- What it does: closes the inboard side of a crawler's motor housing against mud and stones, and comes off for work on the hydraulic motor.
- Seat: a flat steel rim, 36 mm wide, and more toward its two corners. Its outer edge has a 190 mm radius about the drive's axis and runs out to a straight end at x = 300, 208 mm high and centred on z = 35.
- Threads in the rim, from the same axis: M8 on a 166 mm radius at plus and minus 117 degrees from x, and M8 at x = 280, z = 115 and z = -45.
- Behind it: the motor's screw heads end 4 mm short of the seat.
- In front: 28 mm from the seat to the track's inner edge.
- Exposed to stones, boots and washing; no working load.
- Yearly need: 160.

Nothing stands proud of the seat, so the cover can be a flat plate with no pressing or folding. I make it from 4 mm S355, laser cut and painted. With only 4 mm to the screw heads behind, a thin sheet that dents would soon touch them.

The outline stays 12 mm inside the rim's edge round the arc and at the straight end, and up to 20 mm inside along the slopes between them. The cover then overlaps the rim by at least 24 mm, and its edge is not the first thing a stone catches. The two corners have a 12 mm radius.

Four 9 mm holes match the M8 threads. The 1 mm of play takes up the error between the welded rim and the cut plate. Low button-head screws hold it. With the 4 mm plate they stay well inside the track's edge.

The part in CadQuery (millimetres):

```python
"""Guard cover, drawn flat about the drive's axis: y here is the brief's z, and z is the thickness."""

import math
import cadquery as cq

SPROCKET_DROP = 35  # from the drive's axis up to the middle of the rim's straight end
BEAM_X = 320
END_PLATE_T = 20
GUARD_R = 190
GUARD_ROOT = 208
GUARD_COVER_T, GUARD_COVER_INSET = 4, 12
GUARD_SCREW_R, GUARD_SCREW_ANGLE, GUARD_SCREW_X, GUARD_SCREW_SPAN = 166, 117, 280, 160
CLEAR = {8: 9, 10: 11, 12: 13.5, 16: 17.5, 36: 37}


def polar(radius, degrees):
    return radius * math.cos(math.radians(degrees)), radius * math.sin(math.radians(degrees))


END_PLATE_X = BEAM_X - END_PLATE_T
GUARD_SCREWS = [polar(GUARD_SCREW_R, s * GUARD_SCREW_ANGLE) for s in (1, -1)] + [(GUARD_SCREW_X, SPROCKET_DROP + s * GUARD_SCREW_SPAN / 2) for s in (1, -1)]


def headings(circles):
    """The direction, in degrees, in which a band leaves each circle for the next."""
    pairs = zip(circles, circles[1:] + circles[:1])
    return [math.degrees(math.atan2(b[1] - a[1], b[0] - a[0]) - math.asin((b[2] - a[2]) / math.dist(a[:2], b[:2]))) for a, b in pairs]


def touch(circle, heading):
    dx, dy = polar(circle[2], heading - 90)
    return circle[0] + dx, circle[1] + dy


def band(circles):
    """The outline of a band laid anticlockwise round circles (x, y, radius)."""
    ways = headings(circles)
    outline = cq.Workplane("XY").moveTo(*touch(circles[-1], ways[-1]))
    for circle, before, after in zip(circles, ways[-1:] + ways, ways):
        sweep_angle = (after - before) % 360
        outline = (
            outline.lineTo(*touch(circle, before))
            .threePointArc(touch(circle, before + sweep_angle / 2), touch(circle, after))
        )
    return outline.close()


def rounded_guard(inset, radius):
    """The rim's outer edge, about the drive's axis."""
    x, half = END_PLATE_X - inset - radius, GUARD_ROOT / 2 - inset - radius
    return [(0, 0, GUARD_R - inset), *[(x, SPROCKET_DROP + s * half, radius) for s in (-1, 1)]]


cover = (
    band(rounded_guard(GUARD_COVER_INSET, GUARD_COVER_INSET))
    .pushPoints(GUARD_SCREWS)
    .circle(CLEAR[8] / 2)
    .extrude(GUARD_COVER_T)
)

result = cover
```
